- Output carrier of a planetary stage: it holds three planets and drives a gear shaft with 120 N m plus losses, at 475 r/min.
- Stations run backwards from a fixed end washer's rear face. The driven shaft's hexagon, 14 across flats, comes through the washer and ends at 10.2 mm.
- Planets: 14.4 mm over the tips, 20 long, from 10.5 to 30.5, on an 11.4 mm orbit 120 degrees apart. They run on needle cages on hardened pins, 6 h5 x 32.
- A sun of 10.8 mm runs on the axis and comes in from behind.
- The next carrier begins at 33.8. The ring gear's tooth tips stand on 34.9 mm.
- Greased; 300 a year.

Each pin takes 120 / (3 × 0.0114) = 3.5 kN. Overhung, a 6 mm pin would bend at some 1,670 MPa; held at both ends it sees about 420. So the carrier is a one-piece cage, turned from 42CrMo4 to 33.5 x 33.4, with three milled windows.

Each window is 20.2 long, for 0.1 play at both ends of the planet, and 18.6 wide. That is the planet's 14.4 plus the cutter's 2.1 corner radius on each side, so the planet drops in from outside. The front disc is 10.2 thick and has the 14.12 hexagon broached through it; the rear disc is 3 thick. A 14.2 bore lets the sun through.

The pins are pressed in from behind, in holes 0.03 under size, against a shoulder. A 4 mm hole under each lets a punch drive it out. The carrier is hardened for the hexagon's edges, and the pin holes are ground.

CAD program (CadQuery, mm):

```python
"""Second carrier.

Its front face lies at z = 0, which is 0.2 behind the end washer's rear face, and z runs backwards.
Y_CARRIER_2 and Y_PLANETS_2 count from the tool's mounting face, where that washer face is at 211.6.
"""

import math
import cadquery as cq

HARD_PRESS = 0.03
MODULE, PLANET_TEETH, RING_TEETH = 0.6, 22, 60
ORBIT = MODULE * (RING_TEETH - PLANET_TEETH) / 2
PLANET_ANGLES = (90, 210, 330)
END_PLAY = 0.1
HEX_PLAY = 0.12
INPUT_HEX = 14
PIN_D = 6
PIN_2_L = 32
PUNCH_D = 4
Y_CARRIER_2 = 211.8
Y_PLANETS_2 = 222.1
PLANET_2_L = 20
CARRIER_2_L = 33.4
WINDOW_W, WINDOW_R, WINDOW_FLOOR = 18.6, 2.1, 3
WINDOW_AT, WINDOW_L = Y_PLANETS_2 + PLANET_2_L / 2 - Y_CARRIER_2, PLANET_2_L + 2 * END_PLAY
CARRIER_2_R, CARRIER_2_BORE_R = 33.5 / 2, (INPUT_HEX + 0.2) / 2

half_section = [
    (CARRIER_2_R - 0.5, 0),
    (CARRIER_2_R, 0.5),
    (CARRIER_2_R, CARRIER_2_L - 0.5),
    (CARRIER_2_R - 0.5, CARRIER_2_L),
    (CARRIER_2_BORE_R + 0.3, CARRIER_2_L),
    (CARRIER_2_BORE_R, CARRIER_2_L - 0.3),
    (CARRIER_2_BORE_R, 0.4),
    (CARRIER_2_BORE_R + 0.4, 0),
]
piece = cq.Workplane("XZ").polyline(half_section).close().revolve(360, (0, 0, 0), (0, 1, 0))

window = (
    cq.Workplane("XY")
    .box(15, WINDOW_W, WINDOW_L, centered=(False, True, True))
    .edges("|X")
    .fillet(WINDOW_R)
    .translate((WINDOW_FLOOR, 0, WINDOW_AT))
)
for angle in PLANET_ANGLES:
    piece = piece.cut(window.rotate((0, 0, 0), (0, 0, 1), angle))

input_hex = (
    cq.Workplane("XY")
    .polygon(6, (INPUT_HEX + HEX_PLAY) / math.cos(math.radians(30)))
    .extrude(WINDOW_AT - WINDOW_L / 2)
)
piece = piece.cut(input_hex)

# Pin seats
result = (
    piece.copyWorkplane(cq.Workplane("XY", origin=(0, 0, CARRIER_2_L)))
    .polarArray(ORBIT, PLANET_ANGLES[0], 360, len(PLANET_ANGLES))
    .cboreHole(PUNCH_D, PIN_D - HARD_PRESS, PIN_2_L)
)
```
